This small part sits on a servo in the drone's body and takes hold of the elevon when the wing is plugged in. We need 3,000 a year, two per aircraft.

Measure depth inboard from the body's outer face. The servo's output is a 21-tooth spline, 5 mm across, between 10 and 13 mm deep, with an M2 thread in its centre. The elevon brings a blade 9 mm wide and 3 mm thick at the face, tapering to 2.89 mm thick at its tip, which comes in along the axis to a depth of 5.5 mm. The part turns in a bore in the body's nylon plate, 10.1 mm across just behind its lead-in at the face and slightly wider further in. It goes in through that bore from outside.

It turns 25 degrees each way with up to 0.4 N m. Free play shows up as a wandering flight path, so keep it under 0.5 degrees either way. There is no lubrication, and some dust.

Acetal slides dry on nylon and moulds a fine spline cleanly, so the whole coupling is one moulding. It is 12.8 mm long, 10 mm across at the servo end and about 9.8 at the face. That taper follows the bore, so the clearance stays near 0.17 mm all round, and the wide end still passes the 10.1 mm mouth.

Slot and spline set the free play. The slot is 2.94 mm wide at its floor and 3.04 near the mouth, about 0.06 mm more than the tapered blade. Across 9 mm of blade that is 0.4 degrees either way. The last 0.7 mm flares to about 4 mm so that the blade finds its way in.

The spline's socket is 0.02 mm smaller in radius than the spline, 4.96 mm across, so the screw draws it on tight. Only the slot's 0.4 degrees is left, within the 0.5 allowed. A socket 0.02 mm larger than the spline would slide on freely, but it could turn almost another 0.5 degrees either way, and the screw's friction can't hold it against 0.4 N m. Together the play would be nearly 0.9 degrees. The screw is 6 mm long and reaches 4.2 mm past the plastic it clamps, so it has caught 1.2 mm of thread before the 3 mm spline starts to enter.

Between spline and slot lie 4 mm of plastic. An M2 screw clamps the last 1.8 mm to the servo, with its head sunk in a 4.3 mm well below the slot's floor. The floor is 6 mm deep, so the blade stops half a millimetre short of it.

CAD program (build123d, mm):

```python
"""Coupling. z = 0 is the body's outer face and z runs outboard, so depths are negative."""

import math
from build123d import *

DRAFT = 1
BLADE = (9, 3, 5.5)  # width, thickness, length
SPLINE, SPLINE_S = (5, 21, 3), -13  # 21-tooth servo spline
COUPLING_D = 10


def slope(degrees):
    return math.tan(math.radians(degrees))


def on_side(corners, side):
    return [(c[0], side * c[1], *c[2:]) for c in corners]


def both_sides(half):
    return [*half, *on_side(half, -1)[::-1]]


def rod(a, b, d, draft=0.0):
    """A round of diameter d at a that runs to b, narrowing by draft degrees."""
    plane, length = Plane(Vector(a), z_dir=Vector(b) - Vector(a)), (Vector(b) - Vector(a)).length
    return Solid.make_cone(d / 2, d / 2 - length * slope(draft), length, plane) if draft else Solid.make_cylinder(d / 2, length, plane)


def post(x, y, z, reach, d, draft=DRAFT):
    return rod((x, y, z), (x, y, reach), d, draft)


def spline_outline(grow=0.0):
    d, teeth, _ = SPLINE
    return [Vector(d / 2 + grow - 0.3 * (k % 2), 0).rotate(Axis.Z, 180 * k / teeth) for k in range(2 * teeth)]


end, web = -0.2, SPLINE_S + SPLINE[2]
with BuildPart() as coupling:
    add(post(0, 0, SPLINE_S, end, COUPLING_D, 0.5))
    chamfer(coupling.edges().filter_by(GeomType.CIRCLE).sort_by(Axis.Z)[0], 0.4)
    with BuildSketch(Plane.XY.offset(SPLINE_S)):
        Polygon(*spline_outline(-0.02), align=None)  # tight, without play: the screw draws it on
    extrude(amount=SPLINE[2], mode=Mode.SUBTRACT)
    with BuildSketch(Plane.YZ):  # slot with a lead-in
        half, floor = BLADE[1] / 2, -BLADE[2] - 0.5
        Polygon(*((y, z) for z, y in both_sides([(floor, half - 0.03), (end - 0.7, half + 0.02), (end + 0.1, half + 0.6)])), align=None)
    extrude(amount=COUPLING_D, both=True, mode=Mode.SUBTRACT)
    add([post(0, 0, web + 1.8, end + 1, 4.3, -0.5), post(0, 0, web - 1, web + 3, 2.2, 0)], mode=Mode.SUBTRACT)

result = coupling.part
```
